Four small axles guide the gate of a vacuum valve along two tracks; 2,400 a year.

The datum is the edge of the stainless carrier that each axle is pressed into. The carrier has a vented Ø4 hole there, 12 mm deep. Outside it, the axle carries a dry ball bearing, 4 x 9 x 2.5 mm, whose inner ring measures Ø5.6. A 3.2 mm DIN 6799 clip, 0.6 mm thick, keeps it on.

The bearing rolls in a steel groove 9.2 mm wide with its floor 6.5 mm from the datum. The axle's end must also keep the gate central by sliding on that floor, and has to find its way in when the gate is lowered into the body.

Load is small, up to 10 N in either direction, since the valve may lie on its side. There is high vacuum and no grease, and bakes reach 150 °C.

The end of this axle rubs on stainless steel in vacuum, and that settles the material: phosphor bronze, which slides dry. It is turned from bar in one piece.

The inner 8 mm is knurled to Ø4.02 for the press fit. A collar, Ø5.4 and 1 mm thick, stops it at the carrier's edge and holds the bearing off. Being smaller than the Ø5.6 inner ring, it cannot touch the turning outer ring.

The bearing's seat is Ø3.99. The clip's groove starts 3.5 mm from the datum, straight after the bearing, and is 0.05 mm wider than the clip.

The nose ends at 6.2 mm, 0.3 mm from the track's floor, so the gate can shift only that far to either side. A 1.2 mm chamfer leads it in during assembly.

The part in CadQuery (millimetres):

```python
"""Roller pin."""

import cadquery as cq

PRESS = 0.02
BEARING_FIT = 0.01
CLIP_PLAY = 0.05
BODY_W = 110
WALL = 2.5
TRACK_FLOOR = 2
TRACK_X = BODY_W / 2 - WALL - 1  # its back stands clear of the shell's seam
SMALL_CLIP = (3.2, 7, 0.6)
CARRIER_W = 86
ROLLER = (4, 5.6, 9, 2.5)
AXLE_PRESS, AXLE_COLLAR, AXLE_D = ROLLER[0] + PRESS, 5.4, ROLLER[0] - BEARING_FIT
AXLE_IN, AXLE_STEP, AXLE_NOSE, SIDE_PLAY = 8, 1, 1.2, 0.3
AXLE_OUT = TRACK_X - TRACK_FLOOR - SIDE_PLAY - CARRIER_W / 2  # the bronze noses guide the gate across the body


p = cq.Workplane("XY").circle(AXLE_PRESS / 2).extrude(-AXLE_IN)  # knurled
p = p.union(cq.Workplane("XY").circle(AXLE_COLLAR / 2).extrude(AXLE_STEP))
p = p.union(cq.Workplane("XY").circle(AXLE_D / 2).extrude(AXLE_OUT))
p = p.faces("<Z").edges().chamfer(0.3)
p = p.faces(">Z").edges().chamfer(AXLE_NOSE)

groove = (
    cq.Workplane("XY", origin=(0, 0, AXLE_STEP + ROLLER[3]))
    .circle(AXLE_D / 2)
    .circle(SMALL_CLIP[0] / 2)
    .extrude(SMALL_CLIP[2] + CLIP_PLAY)
)

result = p.cut(groove)
```
